The cabinet's earth lug needs a raised seat on the 2 mm steel front housing of an open transformer, tied to the frame well enough to carry fault current. Measured from the housing's front face and top, an M6 screw stands 17 mm back, with a square nut 10 mm wide and 5 mm thick under the seat and a 0.5 mm tag on it, 18 mm wide, reaching 8 mm in front of the screw and 18 mm behind; a core stud 21 mm back and 9 mm to one side carries a 20 mm washer and ends 10.8 mm up, and its 5.2 mm nut must slide in sideways once the seat is in place. A spanner pushed with 60 N at 150 mm puts 9 N·m on the screw, the air is damp and up to 40 °C, and 1,500 are needed a year.

Tightening the earth screw twists whatever carries the seat, and that sets the thickness. I use an angle of S235 strip, 18 × 4 mm, laser cut, folded and welded to the housing so that the earth path needs no joint screws. The 9 N·m gives 9,000 / (0.287 × 18 × 4²) = 109 MPa of shear in the upright. The steel yields at about 136 MPa in shear, and a 3 mm strip would see 186 MPa.

The seat is 34 mm above the housing. Below the strip and the square nut, 25 mm remains, which is 14.2 mm above the stud's end, so the 5.2 mm stud nut slides in.

The bend has an inside radius of 4 mm, one thickness. The square nut starts 3 mm beyond it and so lies flat for welding. A 6.6 mm hole clears the screw and locates that nut. The shelf ends level with the tag, with 8 mm corner radii.

The post is dipped in paint with the frame, which keeps the damp off the steel, but paint under the tag would block the fault current. I therefore have the seat under the tag and the nut's thread masked before the dip, so that the tag lies on bare steel. Damp would creep under the tag and rust that steel, so the seat is wiped with contact grease as soon as the mask is off; the screw squeezes it out where the metals touch, and the rest seals the joint.

The model, in build123d:

```python
"""Earth post. The housing's front face is at y = -98 and its top at z = 142; y runs to the rear, and the screw is at x = 0."""

from build123d import *

THIN = 2
THIN_R = 1
STOUT = 4
STOUT_R = 4
LIMB = 36
CORE_H = 100
WINDOW_L = 118
CORE_Z = 40
CORE_L = WINDOW_L + 2 * LIMB
CORE_TOP = CORE_Z + CORE_H
HOUSING_Y = CORE_L / 2 + THIN_R + THIN
HOUSING_TOP = CORE_TOP + THIN
POST_W = 18
POST_L = 34
POST_TOP = 176
EARTH_Y = -81
UPRIGHT_Y = HOUSING_Y - THIN_R
M6_CLEAR = 6.6


def bent(plane, middle_line, t, r):
    """The section of a bent sheet."""
    with BuildSketch(plane) as section:
        with BuildLine():
            FilletPolyline(middle_line, radius=r + t / 2)
        trace(line_width=t)
    return section.sketch


# Mask the seat under the tag and the nut's thread before the dip; grease the seat once the mask is off
y, z = STOUT / 2 - UPRIGHT_Y, POST_TOP - STOUT / 2
with BuildPart() as post:
    extrude(bent(Plane.YZ, [(y, HOUSING_TOP), (y, z), (POST_L - UPRIGHT_Y, z)], STOUT, STOUT_R), POST_W / 2, both=True)
    fillet(post.edges().filter_by(Axis.Z).group_by(Axis.Y)[-1], POST_W / 2 - 1)
    with Locations((0, EARTH_Y, POST_TOP)):
        Hole(M6_CLEAR / 2)  # clears the screw, and locates the weld nut

result = post.part
```
